A link has to be driven round by a disc, turning freely on it through full turns at up to 170 rpm, and has to come off again by hand. From the disc's face, its hole is 4.86 mm across for 6.05 mm, then widens to 6.2 mm for the last 0.95 mm, with a fixed housing 0.5 mm behind it; on the other side the link begins 0.8 mm out and is 7.8 mm thick, with a cross-shaped hole 4.76 mm across and 1.8 mm slots. The link pushes with 9 N, or 30 N when blocked, at its mid-thickness; the joint runs dry indoors, and 3,000 are needed a year.

The pin should be fast in the link and turn in the disc, so one end is a cross axle and the other a smooth round shank. Acetal runs dry against the disc and springs enough for a snap.

The shank is 4.65 mm in a 4.86 mm hole, with no friction ribs. Its end is bored and slit into two halves with small lips. These close through the hole and open in the wider recess, and their 45° ramps let the pin pull out again. The tip ends level with the disc's back.

A 0.7 mm collar keeps the link off the disc's face. The axle end fills the link's thickness.

When blocked, 30 N acts 4.7 mm outside the disc, 141 N mm. With the slit running along the link, both halves bend edgewise together (10.2 mm⁴), and the tube sees 141 × 2.2 / 10.2 = 30 MPa, about half of acetal's strength. A quarter turn round, each half bends by itself (0.61 mm⁴) and sees at least 70.5 × 0.80 / 0.61 = 92 MPa, which is more than acetal's 65 MPa or so: the pin would fail when blocked. The cross hole lets it in both ways, so the pin must always be fitted with the collar's flat facing along the link, and the assembly instructions must show this. It is injection moulded, with a side core for the bore.

The model, in build123d:

```python
"""Crank pin. An axle pin without ribs, which turns freely.

It lies along x: the disc's face is at x = 0.7 and its back at x = 7.7; the link is toward -x, with its length along z.
"""

import math
from build123d import *

PITCH = 8
BEAM_H = 7.8
PIN_D, FREE_PIN_D, PIN_BORE = 4.8, 4.65, 2.9
COLLAR_D = 6
COLLAR_FLAT = 2.5
LIP_D, LIP_H, TIP_GAP = 5.5, 0.85, 0.1  # ramped at 45 degrees both ways: on and off with about 20 N
SLIT_W, SLIT_L = 1.5, 6.3
AXLE_D, AXLE_RIB = 4.8, 1.84
CROSS_D, CROSS_RIB = 4.76, 1.8  # cross hole, 0.04 tight on the axle, as the system's precision moulds hold it
DRAFT = 0.6
WALL = 1.2
FREE_COLLAR_H = 0.7


def polygon(points, plane=Plane.XY):
    with BuildSketch(plane) as sketch:
        with BuildLine():
            Polyline(*points, close=True)
        face = make_face(mode=Mode.PRIVATE).face()
        add(face if face.normal_at().Z > 0 else -face)
    return sketch.sketch


def oblong(length, width, plane=Plane.XY, at=(0, 0), r=0):
    with BuildSketch(plane) as sketch:
        with Locations(at):
            RectangleRounded(length, width, r) if r else Rectangle(length, width)
    return sketch.sketch


def cross(plane, d=CROSS_D, rib=CROSS_RIB):
    """Section of a cross axle, or of its hole."""
    with BuildSketch(plane) as sketch:
        Rectangle(d + 1, rib)
        Rectangle(rib, d + 1)
        Circle(d / 2, mode=Mode.INTERSECT)
    return sketch.sketch


def snap_end(end, d, bore_from):
    """Feature: a slit tube with two lips, from x = 0 to TIP_GAP short of x = end."""
    way, tip, r, rise = math.copysign(1, end), abs(end) - TIP_GAP, PIN_D / 2, (LIP_D - PIN_D) / 2
    crest, nose = tip - LIP_H + rise, rise + 0.1
    lip = [(crest - 2 * rise, 0), (crest - 2 * rise, r - 2 * rise), (crest, r), (tip - nose, r), (tip, r - nose), (tip, 0)]
    revolve(polygon([(0, 0), (0, d / 2), (way * crest, d / 2), (way * crest, 0)]), Axis.X)
    for y in (rise, -rise):  # each lip is a crescent of the pin's own radius, which lies evenly in the bore when closed
        revolve(polygon([(way * x, y + out) for x, out in lip]), Axis((0, y, 0), (1, 0, 0)))
    add(pin_core(way * bore_from, way * (tip + 1)), mode=Mode.SUBTRACT)
    extrude(oblong(2 * SLIT_L, SLIT_W, at=(way * tip, 0), r=SLIT_W / 3), amount=LIP_D, both=True, mode=Mode.SUBTRACT)


def pin_core(start, end):
    """The drafted bore of a pin."""
    with BuildPart() as core:
        revolve(polygon([(start, 0), (start, PIN_BORE / 2), (end, PIN_BORE / 2 + abs(end - start) * math.tan(math.radians(DRAFT))), (end, 0)]), Axis.X)
    return core.part


def collar(x0, x1):
    """Feature: the stop collar of a pin, with a flat on top that leaves the gate's stub 0.5 of room within the collar's round."""
    revolve(polygon([(x0, PIN_D / 2 - 0.3), (x0, COLLAR_D / 2), (x1, COLLAR_D / 2), (x1, PIN_D / 2 - 0.3)]), Axis.X)
    extrude(oblong(x1 - x0, COLLAR_D, Plane.XY.offset(COLLAR_FLAT), ((x0 + x1) / 2, 0)), amount=COLLAR_D, mode=Mode.SUBTRACT)


def axle_length(x0, x1, nose=0.5, d=AXLE_D, rib=AXLE_RIB):
    """A length of cross axle with chamfered ends."""
    with BuildPart() as part:
        extrude(cross(Plane.YZ.offset(x0), d + 1, rib), amount=x1 - x0)
        revolve(polygon([(x0, 0), (x0, d / 2 - 0.5), (x0 + 0.5, d / 2), (x1 - nose, d / 2), (x1, d / 2 - 0.5), (x1, 0)]), Axis.X, mode=Mode.INTERSECT)
    return part.part


with BuildPart() as pin:
    snap_end(BEAM_H, FREE_PIN_D, WALL)
    collar(0, FREE_COLLAR_H)
    add(axle_length(TIP_GAP - PITCH, 0.6))

result = pin.part
```
